- Suggests a hand-turned knob on an inert training dummy. It does nothing, and must not turn or come off.
- It closes the lower end of a hollow ASA boss. The boss is 15.5 mm across there, with a bore of 10.5 mm that is more than 10 mm deep.
- Free space below the boss: at least 30 mm.
- It should be seen from a few metres away, and stand up to knocks and sunlight.
- 2,000 a year.

A knob that mustn't turn needs no shaft, so this is a plug with a grip on it, glued into the boss.

The spigot is 10.3 mm across and 2.5 mm long, which leaves 0.05 to 0.1 mm all round for glue in the drafted 10.5 mm bore. It is cored to 6.5 mm, so its wall is 1.9 mm and the shoulder sinks less than it would under a solid spigot. The wing is solid, and at 4.5 mm much thicker than the 2.5 mm shoulder, so its flanks will show shallow sinks. These harm only its looks. A shoulder 16 mm across covers the boss's end and hides the joint.

The grip is a flat wing, 22 mm long and 4.5 mm thick, which ends 11 mm from the joint. It is wider than the shoulder, so it reads as a knob from a distance. Orange ASA keeps its colour outdoors and bonds to the boss, which is the same plastic. The mould parts at the shoulder, and the wing's 2 degrees of draft let it open without slides.

CAD program (build123d, mm):

```python
"""Dummy knob."""

import math
from functools import cache
from build123d import *

TAP_D = 17
TAP_KNOB = (22, 9, 11)
tan = lambda a: math.tan(math.radians(a))
CUT = Mode.SUBTRACT


def outline(*corners):
    """A face from corners (x, y) or (x, y, radius)."""
    if sum(a[0] * b[1] - a[1] * b[0] for a, b in zip(corners, corners[1:] + corners[:1])) < 0:
        corners = corners[::-1]
    with BuildSketch() as face:
        Polygon(*[c[:2] for c in corners], align=None)
        for x, y, radius in (c for c in corners if len(c) == 3):
            fillet(face.vertices().sort_by_distance((x, y, 0))[0], radius)
    return face.sketch


def oblong(x0, x1, y0, y1, radius=0):
    return outline(*[(x, y, radius) if radius else (x, y) for x, y in ((x0, y0), (x1, y0), (x1, y1), (x0, y1))])


def prism(sketch, start, end, draft=0, plane=Plane.XY, mode=Mode.ADD):
    """Extrudes a sketch from start to end along the plane's normal; it narrows by the draft."""
    body = extrude(sketch, amount=abs(end - start), dir=(0, 0, 1), mode=Mode.PRIVATE)
    if draft:
        body = body.solid().draft(body.faces() - body.faces().filter_by(Axis.Z), Plane.XY, draft)
    return add((body if end > start else body.mirror(Plane.XY)).moved(plane.offset(start).location), mode=mode)


def post(d, start, end, draft=0, at=((0, 0),), plane=Plane.XY, mode=Mode.ADD):
    """Round bosses or cored holes, d across at start."""
    length, way = abs(end - start), plane.z_dir * math.copysign(1, end - start)
    feet = [Plane(plane.from_local_coords((x, y, start)), plane.x_dir, way) for x, y in at]
    add([Solid.make_cone(d / 2, d / 2 - length * tan(draft), length, f) if draft else Solid.make_cylinder(d / 2, length, f) for f in feet], mode=mode)


@cache
def make_dummy_knob():
    l, w, h = TAP_KNOB
    with BuildPart() as knob:
        post(TAP_D - 1, 0, -2.5, 2)
        prism(oblong(-l / 2, l / 2, -w / 4, w / 4, 1.5), 0, -h, 2)
        post(TAP_D - 6.7, 0, 2.5)
        post(TAP_D - 10.5, 2.5, 0, mode=CUT)
    return knob.part


result = make_dummy_knob()
```
